The gears that turn a robot's brush roller lie in an open tray; this part closes it and holds the outer ends of two shafts. The origin is the roller's axis, and z = 0 is the tray's rim.

- The rim follows circles of 15.4 mm radius about the origin, 16.8 about (-9.8, 14.6) and 8.5 about (-20.9, 31.0), with one of 4.6 mm radius centred 8 mm to each side of the last, square to the line of centres.
- The output gear's nylon journal, 3.85 mm across, turns at the origin and ends at z 1.8. It presses with 3 N at 1,300 rpm, and 10 N at stall.
- A fixed 3 mm steel pin at (-9.84, 14.59) ends at z 1.7 and presses with 13 N at stall.
- The tray has pilot holes for 2.2 mm screws at (-16.4, -2.6), (8.5, 14.2) and (-26.6, 39.5).
- Grease stays in and hair stays out. 50,000 a year.

The cover is itself the bearing for the journal, so its material comes first. Acetal runs well against nylon, and with grease it needs no bush. At 3 N the journal presses about 0.5 MPa, at 0.26 m/s.

The shape can then be a flat plate, 2 mm thick, injection moulded to the outline of the rim. The journal's bore is 4.1 mm and chamfered on the inside, so that the shaft finds it when the cover goes on. If it ran right through, the cover would miss the brief: the journal has 0.25 mm of play and hair is 0.05 to 0.1 mm thick, so hair could get in and grease could creep out. The bore is therefore closed by a boss 1 mm high and 8 mm across on the outer face, where the robot has 2.5 mm free; the bore ends at z 2, 0.2 mm beyond the journal.

The pin gets a seat of 2.97 mm, a light press, 1.7 mm deep. Beyond it a skin of 0.3 mm with a smaller hole stops the pin. The chamfers at the seat's mouth and on the pin's end, 0.3 mm each, leave 1.1 mm that bears, so at stall the seat carries 13 / (3 x 1.1) = 3.9 MPa, still little for acetal. The pin also locates the cover.

Three round pads, 5 mm across, widen the outline where the screws pass, in holes of 2.5 mm.

The model, in FreeCAD:

```python
"""Roller gear cover. Here z = 0 is the face of the tray that the motor is screwed to; the tray's rim, which is z = 0 in the brief, lies at z 10.6."""

import math
import FreeCAD as App
import Part
from FreeCAD import Vector


def polar(r, angle, about=(0, 0)):
    return about[0] + r * math.cos(math.radians(angle)), about[1] + r * math.sin(math.radians(angle))


def turned(point, angle, about=(0, 0)):
    x, y = point[0] - about[0], point[1] - about[1]
    return polar(math.hypot(x, y), math.degrees(math.atan2(y, x)) + angle, about)


def heading(a, b):
    return math.degrees(math.atan2(b[1] - a[1], b[0] - a[0]))


SIDES = 1, -1
PLATE = 2
PIN_PRESS = 0.03
SMALL_LEAD_IN = 0.3
SMALL_BOSS = 4.6
SMALL_CLEAR = 2.5
SECOND_WHEEL, SECOND_PINION, ROLLER_PINION = (0.6, 48, -0.3), (0.8, 12, 0.3), (0.6, 18, 0.3)
ROLLER_GEAR = (0.8, 32, -0.3)
SECOND_PIN = 3
PIN_SHOULDER = 0.3
CASE_RIM, CASE_TOP, CASE_WALL, GEAR_ROOM = 10.6, 12.6, 1.7, 0.5  # from the face that the motor is screwed to
ROLLER_MOTOR_SCREW_R = 8


def apart(a, b):
    return a[0] * (a[1] + b[1]) / 2


def tip(gear):
    return gear[0] * (gear[1] / 2 + 1 + gear[2])


ROLLER_SECOND = polar(apart(ROLLER_GEAR, SECOND_PINION), 124)
ROLLER_TRAIN = [polar(apart(SECOND_WHEEL, ROLLER_PINION), 124, ROLLER_SECOND), ROLLER_SECOND, (0, 0)]
ROLLER_COVER_SCREWS = [turned((7, side * 15), 124) for side in SIDES] + [polar(47.6, 124)]


def disc(z, r, height, centre=(0, 0)):
    return Part.makeCylinder(r, height, Vector(*centre, z))


def bore(d, mouth, end, centre=(0, 0)):
    """Straight bore with a chamfer at its mouth."""
    r = d / 2
    lead_in = Part.makeCone(r + SMALL_LEAD_IN, r, SMALL_LEAD_IN, Vector(*centre, mouth))
    return lead_in.fuse(disc(mouth + SMALL_LEAD_IN, r, end - mouth - SMALL_LEAD_IN, centre))


def motor_screws(centres, r):
    return [polar(r, heading(*centres[:2]) + 90 * side, centres[0]) for side in SIDES]


def gear_room(centres, output):
    """Circles that the gears and the motor's screw heads need."""
    wheels = (SECOND_WHEEL, output)
    screws = motor_screws(centres, ROLLER_MOTOR_SCREW_R)
    return [(centres[0], 7), *[(c, 3.1) for c in screws], *[(c, tip(wheel) + GEAR_ROOM) for c, wheel in zip(centres[1:], wheels)]]


def gear_cover(centres, output, screws):
    lobes = [disc(CASE_RIM, r + CASE_WALL - 0.15, PLATE, c) for c, r in gear_room(centres, output)]
    bosses = [disc(CASE_RIM, (SMALL_BOSS + 0.4) / 2, PLATE, c) for c in screws]
    plate = lobes[0].multiFuse(lobes[1:] + bosses).removeSplitter()
    for c in screws:
        plate = plate.cut(disc(CASE_RIM, SMALL_CLEAR / 2, PLATE, c))
    plate = plate.cut(bore(SECOND_PIN - PIN_PRESS, CASE_RIM, CASE_TOP - PIN_SHOULDER, centres[1]))
    return plate.cut(disc(CASE_RIM, SECOND_PIN / 2 - 0.4, PLATE, centres[1]))


cover = gear_cover(ROLLER_TRAIN, ROLLER_GEAR, ROLLER_COVER_SCREWS)
cover = cover.fuse(disc(CASE_TOP, 4, 1)).removeSplitter()  # boss that closes the journal's bore against hair
cover = cover.cut(bore(4.1, CASE_RIM, CASE_TOP))

result = cover.removeSplitter()
Part.show(result)
```
